Please design the holder for the "parked" sensor on our electric legs; six legs, one machine a year.

The sensor is an M12 × 1 inductive proximity switch with 4 mm range on all metals and 35 g mass. It reaches 30 mm inward from the seat of its hexagon. It must see the rod's end fork when the leg is closed and lose it before the leg has opened by 30 mm.

Take the top face of the guide head as zero, up the leg, and radii from the leg's axis. The head is a cylinder of radius 134 mm with two M8 threads right through its 14.5 mm wall, at −60 and −25 mm on one line. Flanges of up to the same radius continue to +20 mm, then a gland of radius 118 mm to +110 mm. The closed fork is an aluminium cylinder of radius 110 mm from +120 to +204 mm. The leg shakes with the platform, indoors.

The sensor has to stand beside the fork, past the end of the head, at a fixed gap. A straight flat bar does that: 25 × 8 mm 6061-T6, sawn to 225 mm, drilled and tapped in a jig, then anodised.

Its inner face lies on the head at radius 134 mm, so its outer face is at 142 mm. The switch reaches 30 mm in from there and ends at 112 mm, which leaves a 2 mm gap to the fork, half its range. An ordinary inductive switch keeps only about 0.4 of its range on aluminium, here 1.6 mm, and would miss the fork.

Two 9 mm holes, 35 mm apart, take the M8 screws and keep the bar from turning. The M12 × 1 thread runs through the full 8 mm at +135 mm. That is 15 mm above the fork's lower edge, so the signal has dropped by about 21 mm of stroke.

From the upper screw to the switch the bar is free over 160 mm. With k = 54 N/mm and about 0.06 kg at the tip, it first rings near 150 Hz.

CAD program (build123d, mm):

```python
"""Switch bar. x runs up the leg from the bar's lower end, 75 below the guide head's top face; z runs outward from the bar's middle, at radius 138.
HEAD_Z, BARREL_TOP and PARK_Z count from the leg's lower joint."""

import math
from collections import namedtuple
from build123d import *

X = Vector(1, 0, 0)
Z = Vector(0, 0, 1)
Holes = namedtuple("Holes", "at along d depth thread pitch", defaults=(0, 0))  # thread: tapped depth; pitch, if fine
Section = namedtuple("Section", "w h wall corner", defaults=(0,))  # round where h is 0, solid where wall is 0
Bar = namedtuple("Bar", "section length mitres plane")


def polar(angle, radius, across=0, z=0):
    return Vector(radius, across, z).rotate(Axis.Z, angle)


def pierce(p, q, plane):
    """Where the line through p and q meets the plane."""
    return p + (q - p) * ((plane.origin - p).dot(plane.z_dir) / (q - p).dot(plane.z_dir))


def bar(section, p, q, ends=None, up=Z):
    """A sawn length on the line from p to q, cut square or to two planes."""
    p, q = Vector(p), Vector(q)
    ends = ends or [Plane(end, z_dir=q - p) for end in (p, q)]
    a, b = (pierce(p, q, end) for end in ends)
    plane = Plane(a, b - a, up)
    mitres = [-math.degrees(math.atan(end.z_dir.dot(plane.y_dir) / end.z_dir.dot(plane.x_dir))) for end in ends]
    return Bar(section, (b - a).length, mitres, plane)


LEG = 3000  # closed, from joint to joint
PITCH = {3: 0.5, 4: 0.7, 5: 0.8, 6: 1, 8: 1.25, 10: 1.5, 12: 1.75, 16: 2, 24: 3}
HEAD_D = 268
HEAD_Z = 2510
UPPER_END = 220
SOCKET_DEEP = 70
BARREL_TOP = HEAD_Z + SOCKET_DEEP
PARK_Z = LEG - UPPER_END + 15
SWITCH_FLAT = Section(25, 8, 0)
SWITCH_BAR = bar(SWITCH_FLAT, *(((HEAD_D + SWITCH_FLAT.h) / 2, 0, z) for z in (BARREL_TOP + 5, PARK_Z + 15)), up=X)
SWITCH_BAR_HOLES = Holes([Vector(x, 0, SWITCH_FLAT.h / 2) for x in (15, 50)], -Z, 9, SWITCH_FLAT.h)
PARK_TAP = Holes([Vector(SWITCH_BAR.length - 15, 0, SWITCH_FLAT.h / 2)], -Z, 12, SWITCH_FLAT.h, SWITCH_FLAT.h, 1)


def outline(corners, radius=0, plane=Plane.XY):
    """A polygon with rounded corners."""
    area = sum(p[0] * q[1] - p[1] * q[0] for p, q in zip(corners, [*corners[1:], corners[0]]))
    with BuildSketch(plane) as sketch:
        Polygon(*(corners if area > 0 else corners[::-1]), align=None)
        if radius:
            fillet(sketch.vertices(), radius)
    return sketch.sketch


def drill(*patterns):
    """Drills and taps the piece in work."""
    for holes in patterns:
        core = holes.d - (holes.pitch or PITCH[holes.d]) if holes.thread else holes.d
        steps = [(holes.d, holes.thread), (core, holes.thread)] if holes.thread else []
        corners = dict.fromkeys([(0, 0), (holes.d, 0), *steps, (core, holes.depth), (0, holes.depth + 0.3 * core)])
        bit = Solid.revolve(Face(Wire.make_polygon([(d / 2, 0, z) for d, z in corners])), 360, Axis.Z)
        add([Plane(p, z_dir=holes.along).location * bit for p in holes.at], mode=Mode.SUBTRACT)


def sawn(cut, *holes):
    """A length of stock along x."""
    w, h, wall, corner = cut.section
    with BuildPart() as piece:
        with BuildSketch(Plane.YZ.offset(-w)):
            for less, mode in [(0, Mode.ADD), (wall, Mode.SUBTRACT)][:2 if wall else 1]:
                if h:
                    add(outline(oblong(w - 2 * less, h - 2 * less), max(corner - less, 0)), mode=mode)
                else:
                    Circle(w / 2 - less, mode=mode)
        extrude(amount=cut.length + 2 * w)
        for x, mitre, keep in zip((0, cut.length), cut.mitres, (Keep.TOP, Keep.BOTTOM)):
            split(bisect_by=Plane(X * x, z_dir=polar(-mitre, 1)), keep=keep)
        drill(*holes)
    return piece.part


def oblong(length, width, x=0, y=0):
    return [(x + i * length / 2, y + j * width / 2) for i, j in ((-1, -1), (1, -1), (1, 1), (-1, 1))]


result = sawn(SWITCH_BAR, SWITCH_BAR_HOLES, PARK_TAP)
```
